Background: a therapy glove bends and straightens a patient's thumb by means of a small carriage above it. A cuff is needed between carriage and thumb.

Requirements, with x along the thumb and y up from its axis, both from the middle of the cuff:

- Fit the back of a thumb 19 to 22 mm thick.
- Hang from two 2.5 mm dowels at x = ±3, y = 17.3. They cross two plates that stand 6.4 mm apart and reach down to y = 14.8.
- Hold a strap 12 mm wide and 1 mm thick over x = 0, with a 2.4 mm hole where it crosses the top of the thumb. It goes round the thumb, opens at once and can be replaced.
- Bear 25 N of muscle tone that pulls the thumb away from the carriage.
- Have no edge that can press into the thumb or the index finger, which passes close by.
- Stand daily disinfectant.

Quantity: 240 a year.

The wall is 4 mm thick so that the strap can run inside it: the tunnel is 1.3 mm high, 1.4 mm of nylon lies under it and 1.1 mm over it. The strap is thus guided round the whole back of the thumb. Such a curved tunnel is easy in sintered PA12 and awkward in any process with a tool or a cutter.

The cuff is 19 mm long and the tunnel 12.8 mm wide, so a solid band at each end ties the inner skin to the outer one. It is 3.1 mm wide, and 3.0 mm at the top of the tunnel, where its round end cuts into it. The 25 N hangs on the inner skin between these bands: taken as a flat strip 8 mm wide and 1.4 mm thick, it bears 25 × 12.8 / 8 = 40 N·mm, or 15 MPa, against some 45 MPa for sintered PA12. The lug stands on the outer skin, 0.9 mm from each band: there a strip 6 mm wide and 1.1 mm thick bears 12.5 × 0.9 / 2 = 5.6 N·mm, or 5 MPa. Between the bands both skins stop 40° from the top, which lets the strap come out without a kink. A pip on the tunnel's floor holds it when it is open.

Square end faces would press into thumb and index finger, and skins cut straight across at y = 10 would run out to wedges of 39° and 51°. So both ends of the cuff are rounded to 1.8 mm, inside and out, and the bands' edges beside the strap to 0.5 mm; the skins end in full rounds, of 0.7 mm inside and 0.55 mm outside. The cuff is kept to 19 mm so that its upper corners stay clear of the neighbouring finger without being cut back, which would leave edges again. A lug 6 mm wide goes up between the plates, with 2.8 mm holes that allow for printing.

The part in CadQuery (millimetres):

```python
"""Thumb saddle."""

import math
import cadquery as cq

PRINT_PLAY = 0.2  # between a printed face and metal
DOWEL_D = 2.5
CHEEK_Z = 3.2
CUFF_R, CUFF_END, CUFF_WALL, CUFF_WIDTH = 11, 9.5, 4, 12
CUFF_FOOT = 14.2  # the lug's lower end, within the outer skin
CUFF_PINS, CUFF_HEIGHT = (-3, 3), 17.3
SADDLE_T, SADDLE_WRAP, SADDLE_EYE, SADDLE_PLAY, RIDGE_HALF = 1.5, 55, 2.5, 0.3, CHEEK_Z - PRINT_PLAY
TUNNEL_H, PIP_D, PIP_H = 1.3, 2.2, 0.7  # for the strap; a pip in the tunnel keeps it there when it is open
END_ROUND, STRAP_ROUND = 1.8, 0.5  # edges of the bands: at the cuff's ends, and beside the strap
SKIN_WRAP, SKIN_IN = 40, 0.1  # the skins stop short of the wings' tips, and lie a little within the bands' faces


def curved_bar(x, low, high, wrap):
    """A round-ended arc about the phalanx, between two radii, drawn across x."""
    middle, r = (low + high) / 2, (high - low) / 2

    def at(radius, angle, beyond=0):
        a = math.radians(angle)
        return (
            SADDLE_T + radius * math.cos(a) - beyond * math.sin(a),
            radius * math.sin(a) + beyond * math.cos(a),
        )

    return (
        cq.Workplane("YZ", origin=(x, 0, 0))
        .moveTo(*at(high, wrap))
        .threePointArc(at(high, 0), at(high, -wrap))
        .threePointArc(at(middle, -wrap, -r), at(low, -wrap))
        .threePointArc(at(low, 0), at(low, wrap))
        .threePointArc(at(middle, wrap, r), at(high, wrap))
        .close()
    )


# Two bands over the phalanx, which lies along x, tied by two skins; the strap runs between the skins.
mouth = CUFF_WIDTH / 2 + 2 * PRINT_PLAY
bore = CUFF_R - SADDLE_T

# a band, rounded before anything joins it
band = (
    curved_bar(mouth, bore, bore + CUFF_WALL, SADDLE_WRAP)
    .extrude(CUFF_END - mouth)
    .faces(">X").edges().fillet(END_ROUND)
    .faces("<X").edges().fillet(STRAP_ROUND)
)
shell = band.union(band.mirror("YZ"))

# round-ended skins under and over the strap
for low, high in ((bore + SKIN_IN, CUFF_R), (CUFF_R + TUNNEL_H, bore + CUFF_WALL - SKIN_IN)):
    shell = shell.union(curved_bar(0, low, high, SKIN_WRAP).extrude(mouth + 2 * STRAP_ROUND, both=True))

# the lug for the pins
span = CUFF_PINS[1] - CUFF_PINS[0]
lug = (
    cq.Workplane("XY", origin=(0, CUFF_HEIGHT, 0))
    .slot2D(span + 2 * SADDLE_EYE, 2 * SADDLE_EYE)
    .extrude(RIDGE_HALF, both=True)
    .union(
        cq.Workplane("XY", origin=(0, (CUFF_FOOT + CUFF_HEIGHT) / 2, 0))
        .box(span + 2 * SADDLE_EYE, CUFF_HEIGHT - CUFF_FOOT, 2 * RIDGE_HALF)
    )
)
holes = (
    cq.Workplane("XY")
    .pushPoints([(x, CUFF_HEIGHT) for x in CUFF_PINS])
    .circle((DOWEL_D + SADDLE_PLAY) / 2)
    .extrude(RIDGE_HALF + 1, both=True)
)

# on top of the saddle, under the middle of its strap
pip = cq.Workplane("XZ", origin=(0, SADDLE_T + CUFF_R, 0)).circle(PIP_D / 2).extrude(PIP_H, both=True)

result = shell.union(lug).cut(holes).union(pip)
```
